Wall between a greased gearbox and a dry servo motor. Datum: its gearbox side, z toward the motor.

- Gearbox: steel, 82 mm bore, end face at z 3.5. Motor housing: 82 mm bore, 110 mm outside, face at z 6.5. O-rings seal on this part at both joints.
- Shaft: a 14 × 24 × 5 mm lip seal, then a 6001 bearing (28 × 8 mm) at z 6.5 to 14.5, which fixes the shaft endwise.
- The stator core, 53 to 85 mm in diameter, starts at z 9.5. Its coils reach forward to z 5, between 56 and 76 mm diameter. The rotor starts at z 6.5, with a recess 37 mm wide and 11.5 mm deep.
- On a 97 mm circle, with angles from x toward y: four M4 screws, every 90° from 22.5°, tie motor to gearbox; four M3 threads, every 90° from 67.5°, lie in the motor housing; and a 3 mm dowel at 29° stands 5.5 mm out of it, into the gearbox.
- 5 mm rods through the M4 places guide the stator over the magnets.
- Works near 80 °C.
- 500 a year.

The bearing seat must stay tight when warm. In aluminium a 28 mm seat would open by about 0.018 mm against the bearing between 20 and 80 °C, so I turn the plate from C45 and grind its pilots.

Depth is scarce, so things are nested. A 35 mm boss holds seal and bearing and reaches into the rotor's recess with 1 mm all round. The room for the coils is milled down to a 3.5 mm web, which leaves 1.5 mm to the copper.

Both pilots are 81.97 mm, with a 3 mm flange between them, so gearbox and motor centre on the same piece. The O-rings sit in the corners beside the flange.

The bearing rests against a shoulder and is held by a circlip in a 29.4 mm groove.

The four M4 holes are reamed to 5 mm to fit the guide rods. The M3 screws are countersunk on the gearbox side, because the gearbox closes over them.

The model, in FreeCAD:

```python
"""Adapter plate."""

import math
import FreeCAD as App
import Part
from FreeCAD import Vector


def polar(radius, angle):
    return radius * math.cos(math.radians(angle)), radius * math.sin(math.radians(angle))


def circle_of(diameter, count, start=0):
    return [polar(diameter / 2, start + 360 * k / count) for k in range(count)]


SLIP = 0.03
EDGE = 0.3
LEAD = 0.5
CLEAR = {3: 3.4, 4: 4.5, 6: 6.6}  # ISO 273 medium clearance holes
COUNTERSINK = 7
CLIP_GROOVE = 1.3
FRONT_BEARING = (12, 28, 8)  # 6001
SHAFT_SEAL = (14, 24, 5)
FRONT_CLIP_D = 29.4
LIP_T = 1
BODY_D = 110
ADAPTER_PILOT, ADAPTER_WEB, ADAPTER_T, ADAPTER_SPIGOT_L = 82, 3.5, 3, 2.8
ADAPTER_RECESS, ADAPTER_BOSS, ADAPTER_L, ADAPTER_BORE = 78, 35, 17, 20
ADAPTER_BACK = ADAPTER_WEB + ADAPTER_T
GROOVES = 8
RIB_CIRCLE, RIB_TURN = 97, 180 / GROOVES
TIE_SCREWS, END_SCREWS = circle_of(RIB_CIRCLE, 4, RIB_TURN), circle_of(RIB_CIRCLE, 4, -RIB_TURN)
CLOCK_HOLE = 3.1
FRONT_CLOCK = polar(RIB_CIRCLE / 2, RIB_TURN + 6.5)
GUIDE_D = 5  # the tie screws' holes in adapter and housing, reamed for the assembly rods


def corners(outline):
    """An outline of (diameter, z) as points, with its chamfers cut."""
    plain, out = [Vector(c[0] / 2, 0, c[1]) for c in outline], []
    for k, (corner, here) in enumerate(zip(outline, plain)):
        if len(corner) > 2:
            out += [here + (plain[j % len(plain)] - here).normalize() * corner[2] for j in (k - 1, k + 1)]
        else:
            out.append(here)
    return out


def turned(outline):
    """The solid of revolution of an outline about Z."""
    points = corners(outline)
    section = Part.Face(Part.makePolygon(points + [points[0]]))
    return section.revolve(Vector(0, 0, 0), Vector(0, 0, 1), 360)


def cut_holes(part, patterns):
    """Cuts patterns of through holes, chamfered or countersunk at the web, out of the part."""
    tools = []
    for d, mouth, at in patterns:
        tool = turned([(0, ADAPTER_WEB), (mouth, ADAPTER_WEB), (d, ADAPTER_WEB + (mouth - d) / 2),
                       (d, ADAPTER_BACK), (0, ADAPTER_BACK)])
        tools += [tool.translated(Vector(x, y, 0)) for x, y in at]
    return part.cut(tools)


FRONT_CLIP_Z = ADAPTER_BACK + FRONT_BEARING[2]
ADAPTER = [(ADAPTER_BORE, 0), (ADAPTER_PILOT - SLIP, 0, LEAD), (ADAPTER_PILOT - SLIP, ADAPTER_WEB),
           (BODY_D, ADAPTER_WEB, EDGE), (BODY_D, ADAPTER_BACK, EDGE), (ADAPTER_PILOT - SLIP, ADAPTER_BACK),
           (ADAPTER_PILOT - SLIP, ADAPTER_BACK + ADAPTER_SPIGOT_L, EDGE), (ADAPTER_RECESS, ADAPTER_BACK + ADAPTER_SPIGOT_L),
           (ADAPTER_RECESS, ADAPTER_WEB), (ADAPTER_BOSS, ADAPTER_WEB),
           (ADAPTER_BOSS, ADAPTER_L, LEAD), (FRONT_BEARING[1], ADAPTER_L, EDGE), (FRONT_BEARING[1], FRONT_CLIP_Z + CLIP_GROOVE),
           (FRONT_CLIP_D, FRONT_CLIP_Z + CLIP_GROOVE), (FRONT_CLIP_D, FRONT_CLIP_Z), (FRONT_BEARING[1], FRONT_CLIP_Z),
           (FRONT_BEARING[1], ADAPTER_BACK), (SHAFT_SEAL[1], ADAPTER_BACK, LEAD), (SHAFT_SEAL[1], LIP_T), (ADAPTER_BORE, LIP_T)]
ADAPTER_HOLES = [(GUIDE_D, GUIDE_D + 2 * EDGE, TIE_SCREWS),  # tie screws
                 (CLEAR[3], COUNTERSINK, END_SCREWS),  # adapter screws
                 (CLOCK_HOLE, CLOCK_HOLE + 2 * EDGE, [FRONT_CLOCK])]  # motor dowel

adapter = cut_holes(turned(ADAPTER), ADAPTER_HOLES)

result = adapter
Part.show(result)
```
